A battery lid of 2 mm sheet, 2,036 long, is held up by a single gas spring at one end. Without help the sheet would twist and only the nearer hinge would carry. Design the stiffener that takes the spring's push to both hinges.

Take the hinge edge and the lid's middle as datums. The hinges sit 625 to each side of the middle; their nuts reach 21 in from the edge under the sheet. The spring pushes with 250 N, 1,004 from the middle, on the stud of a welded rib whose inner face is 983.6 from the middle; shut, that is 16 N m about the hinge line, and up to 31 on the way open. A wall's top edge, 23 under the sheet, reaches 22 in from the hinge edge. The battery's lifting bridges come within 65 of the sheet. The other end of the lid is free to about 1,000. 20 a year.

The load is part twist, part bending, and a closed section is good at both. I take stock rectangular tube, 50 × 30 × 2 in S235, sawn to length and welded flat under the sheet.

The spring's line overhangs the nearer hinge by about 380: 250 N × 0.38 m = 95 N m, or about 33 MPa in the tube. The twist, 31 N m at most, turns it about 0.4° on the way to the far hinge, so the lid's far end rises with the near one, and the far hinge takes its part of the bending. An open angle of the same wall would twist far more.

The tube is 1,967 long, the same to both sides of the middle. One end butts on the rib, which closes it; the other stiffens the sheet's edge past the second hinge. Lying flat, the tube takes only 30 of the height over the battery. Set 30 in from the hinge edge, it clears the nuts and the wall.

The part in FreeCAD (millimetres):

```python
"""Lid tube, along z, with z = 0 at the lid's middle. The sheet lies on y = 15, the hinge edge at x = -55."""

import FreeCAD as App
import Part
from FreeCAD import Vector

SKIRT_T = 4
CABINET_Y = 1020
STUD_COLLAR = 11
EYE_T = 10
LID_RIB_Y = CABINET_Y - 2 * (STUD_COLLAR + 0.2) - EYE_T
LID_TUBE = (50, 30, 2)


def rounded_bar(w, h, r, z0, z1):
    """Solid bar along z, centred on the axis, with its long edges rounded."""
    bar = Part.makeBox(w, h, z1 - z0, Vector(-w / 2, -h / 2, z0))
    long_edges = [e for e in bar.Edges if e.BoundBox.ZLength > (z1 - z0) / 2]
    return bar.makeFillet(r, long_edges)


def box_tube(w, h, wall, z0, z1):
    """Hollow section along z, with the rolled corners of stock tube."""
    outer = rounded_bar(w, h, 2 * wall, z0, z1)
    inner = rounded_bar(w - 2 * wall, h - 2 * wall, wall, z0, z1)
    return outer.cut(inner)


LID_TUBE_HALF = LID_RIB_Y - SKIRT_T

result = box_tube(*LID_TUBE, -LID_TUBE_HALF, LID_TUBE_HALF)
Part.show(result)
```
